A bench vise's moving plate presses a wooden jaw, screwed flat to its back with No. 14 countersunk wood screws, the outermost at least 200 mm apart. Taking the back face and the screw's axis as datum, a 19.9 mm journal turns through the plate with a 38 x 22 x 1.5 mm thrust washer on each side, the rear one no higher than the back and the front one seated 19 mm in front of it; two 20 mm guide rods come from behind, 60 mm to one side and 110 mm to the other and both 15 mm nearer the bench, each ending in a 19 mm long M12 stud for a cap nut with 14.4 mm of thread. The front washer presses with 5 kN, each rod can bring 125 N m, and the plate tilts up to 0.9° on the journal; 3,000 a year are made, for damp workshops.

The rods' bending decides the section. I use a powder-coated grey iron sand casting with a 12 mm web and a rim about 5 mm wide and 18 mm deep, in a long triangle that peaks near the screw. I estimate 146 MPa at the rim, in iron of 250 MPa, to be tested.

Each rod stands in a socket 20.05 mm wide and 10 mm deep, whose walls take over if the shoulder starts to open. The 6.5 mm of iron left under the cap nut puts 12.5 mm of stud in the nut, 1.9 mm short of its thread's end.

The screw's 20.5 mm bore, 17.5 mm long, allows 2.0° of tilt, more than the 0.9° asked. A recess 1.5 mm deep sinks the rear washer flush. Back, sockets and holes are cut in one set-up, which keeps their centres true. Two jaw screws sit at the tips, 233 mm apart, and a third between them.

CAD program (CadQuery, mm):

```python
"""Face plate."""

import math

import cadquery as cq

SCREW_Z, ROD_Z = 37, 22
ROD_XS = (-60, 110)
DRAFT, STOCK = 1.5, 2
EDGE_R = 1
TIPS, TIP_R, PEAK, PEAK_R = ((-88, -19), (145, -19)), 18, (0, 8.5), 25
PLATE_T, WEB_T, RIM_W = 18, 12, 6
POCKET_DRAFT, POCKET_R, FLOOR_R = 5, 3, 2
HUB_D, HUB_FACE_D, HUB_T, HUB_SLOPE = 45, 41.5, 19, 45
BOSSES, BOSS_D = [(x, ROD_Z - SCREW_Z) for x in ROD_XS], 35
SEAT_D, SEAT_T = 26, 16.5
SOCKET_D, SOCKET_L, STUD_HOLE = 20.05, 10, 12.5  # the sockets locate the rods and take their bending
BORE_D = 20.5  # lets the loaded plate tilt without jamming on the journal
RECESS_D = 38.5  # sinks the rear washer flush, so that the wooden jaw lies flat
JAW_HOLES, JAW_D, SINK_D, SINK_ANGLE = (*TIPS, (45, -4)), 7, 15, 82  # for No. 14 countersunk wood screws
WASHER_T = 1.5


def drafted(face, height, angle):
    """A face extruded along z; its walls lean in by the angle."""
    prism = cq.Solid.extrudeLinear(face, cq.Vector(0, 0, height))
    walls = cq.Workplane(obj=prism).faces("not |Z").vals()
    sections = []
    for z in (0, height):
        lean = z * math.tan(math.radians(angle))
        edges = []
        for wall in walls:
            foot = min(wall.Edges(), key=lambda e: e.Center().z)
            start, middle, end = [
                p - wall.normalAt(p).normalized() * lean + cq.Vector(0, 0, z)
                for p in (foot.startPoint(), foot.positionAt(0.5), foot.endPoint())
            ]
            if foot.geomType() == "LINE":
                edges.append(cq.Edge.makeLine(start, end))
            else:
                edges.append(cq.Edge.makeThreePointArc(start, middle, end))
        sections.append(cq.Wire.assembleEdges(edges))
    return cq.Solid.makeLoft(sections, True)


def plate_casting():
    """The face plate as cast, with stock on its back and its hub."""
    spine = cq.Wire.makePolygon([cq.Vector(*p) for p in (*TIPS, PEAK)], close=True)
    spine = spine.fillet2D(PEAK_R, [v for v in spine.Vertices() if v.Y > 0])
    casting = (
        cq.Workplane("XY")
        .newObject(spine.offset2D(TIP_R))
        .toPending()
        .extrude(PLATE_T + STOCK, taper=DRAFT)
        .translate((0, 0, -STOCK))
    )

    hub = cq.Workplane("XY").circle(HUB_D / 2).extrude(WEB_T)
    bosses = cq.Workplane("XY").pushPoints(BOSSES).circle(BOSS_D / 2).extrude(WEB_T)
    pockets = (
        cq.Workplane("XY")
        .newObject(spine.offset2D(TIP_R - RIM_W))
        .toPending()
        .extrude(WEB_T)
        .cut(hub)
        .cut(bosses)
        .faces(">Z")
    )
    for face in pockets.vals():
        corners = [v for v in face.Vertices() if TIPS[0][0] + 1 < v.X < TIPS[1][0] - 1]
        casting = casting.cut(drafted(face.fillet2D(POCKET_R, corners), PLATE_T, -POCKET_DRAFT))

    casting = casting.edges().filter(lambda e: abs(e.Center().z - WEB_T) < 0.1).fillet(FLOOR_R)
    casting = casting.edges(">Z").fillet(EDGE_R)
    hub_face = (
        cq.Workplane("XY", origin=(0, 0, PLATE_T))
        .circle(HUB_FACE_D / 2)
        .extrude(HUB_T + STOCK - PLATE_T, taper=HUB_SLOPE)
    )
    return casting.union(hub_face)


plate = (
    plate_casting()
    .intersect(cq.Workplane("XY").rect(400, 100).extrude(HUB_T))
    .copyWorkplane(cq.Workplane("YX"))
    .pushPoints([(0, 0)])
    .cboreHole(BORE_D, RECESS_D, WASHER_T)
)
plate = plate.cut(cq.Workplane("XY").pushPoints(BOSSES).circle(SOCKET_D / 2).extrude(SOCKET_L))
plate = (
    plate.copyWorkplane(cq.Workplane("XY", origin=(0, 0, PLATE_T)))
    .pushPoints(BOSSES)
    .cboreHole(STUD_HOLE, SEAT_D, PLATE_T - SEAT_T)
)
plate = (
    plate.copyWorkplane(cq.Workplane("XY", origin=(0, 0, WEB_T)))
    .pushPoints(JAW_HOLES)
    .cskHole(JAW_D, SINK_D, SINK_ANGLE)
)

result = plate
```
